A plastic air spout has to be gripped by its round neck and carried from one side. The part wanted is the grip; a machine has eight spouts, so 480 a year.

Datum: the neck's axis. The neck is polypropylene, 95 mm outside with a 2.5 mm wall, and a moulded neck varies by some tenths. On one side a steel pivot block, 25.4 mm wide across the neck and 41 mm along it, is to be fixed to your part. The side opposite the block is free for closing it, with room out to 90 mm from the axis.

The spout and its share of hose weigh about 3 kg; allow 3 g over ruts. The grip must not crack the neck, and one person must be able to open it with ordinary spanners to change a spout. It lives in rain and spray chemicals.

A thin neck wants even pressure all round, so the grip is a strip rather than two rigid jaws. The strip is 25 mm wide, in 1.9 mm mild steel, laser-cut and zinc plated. The ears are bent first, while the blank is flat, and then the band is rolled to the neck's 47.5 mm radius.

The ears stand 8 mm apart when tight. Closing that gap fully would take 2.5 mm off the diameter, so there is travel left for a small neck. One M6 bolt passes 6.6 mm holes 66 mm from the axis, where its head lies clear of the ears' bends. The ears end at 76 mm with 8 mm corner radii.

The pivot block is welded to the plain side opposite the ears, clear of the bolt and the bends. Closing the band bends the strip most at this weld, where the bolt's pull has its longest lever, about 114 mm. But the strip is so limber that each millimetre the ears close before it lies on the neck adds only about 14 MPa, which strip and weld bear easily. Two 5 mm holes lie near the ears, at 155° to either side of the block.

The part in build123d (millimetres):

```python
"""Clamp band. Round the z axis, with its ears toward -x."""

import math
from build123d import *

GA14 = 1.9
CLEAR = {5: 5.5, 6: 6.6, 8: 9, 10: 11, 12: 13.5, 16: 17.5}  # clearance holes, ISO 273
BORE = 95
BAND_W, BAND_GAP, BAND_EAR, BAND_BOLT = 25, 8, 76, 66
BAND_HOLE = 5
BAND_HOLE_ANGLE = 155
CUT = Mode.SUBTRACT
SIDES = (-1, 1)


def sin(degrees):
    return math.sin(math.radians(degrees))


def cos(degrees):
    return math.cos(math.radians(degrees))


def polar(radius, degrees):
    return radius * cos(degrees), radius * sin(degrees)


def pin(d, start, end):
    """A cylinder between two points."""
    start, end = Vector(start), Vector(end)
    return Solid.make_cylinder(d / 2, (end - start).length, Plane(start, z_dir=end - start))


def sector(inner, outer, start, end):
    with BuildSketch() as section:
        with BuildLine():
            for r in (inner, outer):
                ThreePointArc(polar(r, start), polar(r, (start + end) / 2), polar(r, end))
            for a in (start, end):
                Line(polar(inner, a), polar(outer, a))
        make_face()
    return section.sketch


r, bend, half = BORE / 2, 2.5, BAND_GAP / 2
centre = Vector(-math.sqrt((r + GA14 + bend) ** 2 - (half + GA14 + bend) ** 2), half + GA14 + bend)
angle = math.degrees(math.atan2(centre.Y, centre.X))
with BuildPart() as band:
    with BuildSketch():
        add(sector(r, r + GA14, -angle, angle))
        for s in SIDES:
            with Locations((centre.X, s * centre.Y)):
                add(sector(bend, bend + GA14, *sorted((-90 * s, (angle - 180) * s))))
            with Locations((centre.X, s * (half + GA14 / 2))):
                Rectangle(BAND_EAR + centre.X, GA14, align=(Align.MAX, Align.CENTER))
    extrude(amount=BAND_W / 2, both=True)
    add(pin(CLEAR[6], (-BAND_BOLT, -10, 0), (-BAND_BOLT, 10, 0)), mode=CUT)
    add([pin(BAND_HOLE, *(polar(r + reach, s * BAND_HOLE_ANGLE) for reach in (-1, GA14 + 1))) for s in SIDES], mode=CUT)
    fillet(band.edges().filter_by(Axis.Y).group_by(Axis.X)[0], 8)

result = band.part
```
